Two robots a year each need a face and skull that cover the head's sensors. The datum is the neck's centre, y back, z up. A 3 mm deck with its top at z = 51 carries the shell; it has 3.4 mm holes at x = ±59, y = −80 and −10. On the deck sit a stereo camera, whose 14 mm lenses look forward at x = ±34, z = 66, and a computer. An infrared lens of 12 mm looks out at x = 0, z = 34. The shell is fitted after all of these, from the front. Decorative eye rings of 40.6 mm surround the lenses at y = −149. Round ear covers of 138 mm sit on each side at x = ±88, centred on y = −42, z = 80, each with a 30 mm centring tube and a small tapping screw 25 mm below its middle. The neck nods and tilts 20° each way.

The shell carries only itself, the ears and the eye rings, but it must look like a face and keep three lenses clear. One sintered PA12 piece does this. At two a year a mould is out of the question.

The wall is nominally 2.5 mm, and the shell spans z = −82 to 187. It is open behind and below, so that it slides on from the front past cameras and computer, and leaves the neck room to nod. Nose, cheeks and brows are relief in the same surface.

Four lugs, 9 mm thick, rest on the deck and take tapping screws from below, where they don't show. Each eye has a 41 mm socket with a 16 mm hole for the lens; the infrared lens has 14 mm. The ear seats are flat and 5 mm thick, each with a 30.3 mm centring hole and a boss behind for its screw.

The part in FreeCAD (millimetres):

```python
"""Head shell. Mask and crown, open behind and below."""

import math

import FreeCAD as App
import Part
from FreeCAD import Vector

SKIN = 2.5  # of the printed covers


def spline(points, start, end):
    """A smooth cubic through points, one step of its parameter apart, with the derivatives start and end."""
    n = len(points) - 1
    first, last = points[0] + start * (1 / 3), points[-1] - end * (1 / 3)
    right = [p * 12 for p in points[1:-1]]
    right[0] = right[0] - first * 3
    right[-1] = right[-1] - last * 3
    weights = [7.0] + [8.0] * (n - 3) + [7.0]
    for i in range(1, n - 1):
        f = 2 / weights[i - 1]
        weights[i] -= 2 * f
        right[i] = right[i] - right[i - 1] * f
    poles = [right[-1] * (1 / weights[-1])]
    for i in reversed(range(n - 2)):
        poles.append((right[i] - poles[-1] * 2) * (1 / weights[i]))
    curve = Part.BSplineCurve()
    curve.buildFromPolesMultsKnots([points[0], first, *poles[::-1], last, points[-1]], [4] + [1] * (n - 1) + [4], [float(k) for k in range(n + 1)], False, 3)
    return curve


def outline_at(z, x0, x1, y0, y1, n, mid):
    """The back and front curves of the plan at z: x0 to x1 wide at depth mid, y0 to y1 deep. n: 2 an ellipse, 6 nearly square."""
    x, half, curves = (x0 + x1) / 2, (x1 - x0) / 2, []
    for high in (y1 - mid, y0 - mid):
        turns = [k * math.pi / 400 for k in range(401)]
        rise = [abs(math.sin(t)) ** (2 / n) if 0 < k < 400 else 0 for k, t in enumerate(turns)]
        fine = [Vector(x + half * math.copysign(abs(math.cos(t)) ** (2 / n), math.cos(t)), mid + high * r, z) for t, r in zip(turns, rise)]
        run = [0]
        for a, b in zip(fine, fine[1:]):
            run.append(run[-1] + (b - a).Length)
        points, i = [fine[0]], 0
        for k in range(1, 12):
            s = run[-1] * k / 12
            while run[i + 1] <= s:
                i += 1
            points.append(fine[i] + (fine[i + 1] - fine[i]) * ((s - run[i]) / (run[i + 1] - run[i])))
        points.append(fine[-1])
        way = Vector(0, math.copysign(run[-1] / 12, high), 0)
        curves.append(spline(points, way, way * -1))
    return curves


def rounded(s, depth):
    """Rows that close the top s with a dome over depth, from the top down."""
    z, x0, x1, y0, y1, n, mid = s
    x, out = (x0 + x1) / 2, []
    for f in (0.12, 0.2, 0.3, 0.4, 0.5, 0.6, 0.7, 0.8, 0.87, 0.93, 0.97, 0.99, 1):
        out.append((z - depth * (1 - math.sqrt(1 - f * f)), x + (x0 - x) * f, x + (x1 - x) * f, mid + (y0 - mid) * f, mid + (y1 - mid) * f, n, mid))
    return out


def even(rows):
    """Rows at even steps, on curves that pass through the given ones and never overshoot them: a loft through uneven sections bulges."""
    steps = [math.hypot(b[0] - a[0], max(abs(v - u) for u, v in zip(a[1:5], b[1:5]))) for a, b in zip(rows, rows[1:])]
    rates = [[(v - u) / h for u, v in zip(a, b)] for a, b, h in zip(rows, rows[1:], steps)]
    slopes = [rates[0], *([2 * p * q / (p + q) if p * q > 0 else 0 for p, q in zip(a, b)] for a, b in zip(rates, rates[1:])), rates[-1]]
    out, count = [], min(max(round(sum(steps) / 15), 20), 40)
    for i in range(count):
        s, k = i * sum(steps) / (count - 1), 0
        while k < len(steps) - 1 and s > steps[k]:
            s, k = s - steps[k], k + 1
        t, h = s / steps[k], steps[k]
        out.append([(1 + 2 * t) * (1 - t) ** 2 * a + t * (1 - t) ** 2 * h * p + t * t * (3 - 2 * t) * b + t * t * (t - 1) * h * q
                    for a, b, p, q in zip(rows[k], rows[k + 1], slopes[k], slopes[k + 1])])
    return out


def laid(rows, wall, dome):
    """The rows of a body under a dome, or with wall of the room inside it, which runs 1 past the open end."""
    rows = [(*r, (r[3] + r[4]) / 2) for r in rows]
    if wall:
        inner = []
        for k, r in enumerate(rows):
            a, b = rows[max(k - 1, 0)], rows[min(k + 1, len(rows) - 1)]
            sides = [r[i] + wall * math.hypot(1, (b[i] - a[i]) / (b[0] - a[0])) * (1 if i % 2 else -1) for i in range(1, 5)]
            inner.append((r[0], *sides, *r[5:]))
        rows = inner
        rows[0] = (rows[0][0] - 1, *rows[0][1:])
    top = (rows[-1][0] - wall, *rows[-1][1:])
    return even(rows[:-1] + rounded(top, dome - wall)[::-1])


SIDES = (1, -1)

DECK_Z, DECK_T = 48, 3
DECK_SCREWS = [(s * 59, y) for s in SIDES for y in (-80, -10)]
EYE_X, EYE_Y, EYE_Z, EYE_D = 34, -149, 66, 41
EAR_X, EAR_Y, EAR_Z, EAR_D, EAR_SCREW = 88, -42, 80, 138, -25
NOSE_Z = 34
HEAD_ROWS = [(-82, 52, -141, -48, 2.7), (-74, 61, -149, -38, 2.7), (-46, 77, -155, -10, 2.7), (0, 95, -160, 34, 2.6), (45, 102, -162, 62, 2.5), (90, 103, -160, 72, 2.5),
             (187, 97, -152, 66, 2.5)]
FACE_RELIEF = [(0, 20, 12, 26, 4.5), (24, 20, 11, 22, -4), (0, -48, 26, 34, 1.5), (46, -42, 16, 34, -13), (60, 16, 22, 18, 4), (36, 102, 26, 13, 3)]


def relief(p):
    return sum(rise * math.exp(-((p.x - s * x) / width) ** 2 - ((p.z - z) / height) ** 2) for x, z, width, height, rise in FACE_RELIEF for s in SIDES)


def head_body(wall=0.0):
    """The skull, with the face's relief on its front."""
    sections = []
    for row in laid([(z, -w, w, *rest) for z, w, *rest in HEAD_ROWS], wall, 68):
        back, face = outline_at(*row)
        points = [face.StartPoint, *face.discretize(33)[1:-1], face.EndPoint]
        points = [p - Vector(0, relief(p) * min(k, 32 - k, 5) / 5, 0) for k, p in enumerate(points)]
        way = Vector(0, -face.length() / 32, 0)
        front = spline(points, way, way * -1)
        sections.append(Part.Wire([back.toShape(), front.toShape()]))
    return Part.makeLoft(sections, True, False, False, 8)


def eyes(d, z0, z1):
    """A cylinder at each eye, from z0 to z1 forward of it."""
    return [Part.makeCylinder(d / 2, z1 - z0, Vector(s * EYE_X, EYE_Y - z0, EYE_Z), Vector(0, -1, 0)) for s in SIDES]


def ears(d, x0, x1, z=EAR_Z):
    """A cylinder along X on each side, from x0 to x1 outward."""
    return [Part.makeCylinder(d / 2, x1 - x0, Vector(s * x0, EAR_Y, z), Vector(s, 0, 0)) for s in SIDES]


def block(s, y):
    """A block for a deck screw, with rounded upright edges."""
    x0, x1 = sorted((s * 52, s * (EAR_X - 1)))
    box = Part.makeBox(x1 - x0, 16, 9, Vector(x0, y - 8, DECK_Z + DECK_T))
    return box.makeFillet(2, [e for e in box.Edges if e.BoundBox.ZLength > 8])


middle = head_body(SKIN / 2)
sockets = [c.common(middle) for c in eyes(EYE_D + 5, -SKIN, 20) + ears(EAR_D + 6, EAR_X - 3, 120)]

# open behind and below
corners = [(-136, -95), (-66, -56), (EAR_Y, 40), (20, 60), (42, 102), (110, 104), (110, -95)]
opening = Part.Face(Part.makePolygon([Vector(-120, y, z) for y, z in corners + corners[:1]])).extrude(Vector(240, 0, 0))
for y, z, r in ((-66, -56, 50), (42, 102, 15)):
    opening = opening.makeFillet(r, [e for e in opening.Edges if (e.CenterOfMass - Vector(0, y, z)).Length < 0.01])

shell = head_body().cut(head_body(SKIN)).cut(opening)
shell = shell.fuse(sockets).removeSplitter()
shell = shell.cut(ears(EAR_D + 1, EAR_X - 4, 120))
shell = shell.fuse(ears(EAR_D + 4, EAR_X - 5, EAR_X)).removeSplitter()
shell = shell.cut(eyes(EYE_D, 0, 30))
shell = shell.cut(eyes(16, -5, 5))
shell = shell.cut(Part.makeCylinder(7, 30, Vector(0, -170, NOSE_Z), Vector(0, 1, 0)))
shell = shell.fuse([block(s, y) for s in SIDES for y in (-80, -10)]).removeSplitter()
shell = shell.cut([Part.makeCylinder(2.3 / 2, 20, Vector(x, y, DECK_Z)) for x, y in DECK_SCREWS])
shell = shell.fuse(ears(9, EAR_X - 9, EAR_X - 1, EAR_Z + EAR_SCREW)).removeSplitter()
shell = shell.cut(Part.makeCylinder(2.3 / 2, 200, Vector(-100, EAR_Y, EAR_Z + EAR_SCREW), Vector(1, 0, 0)))
shell = shell.cut(Part.makeCylinder(30.3 / 2, 200, Vector(-100, EAR_Y, EAR_Z), Vector(1, 0, 0)))

result = shell.removeSplitter()
Part.show(result)
```
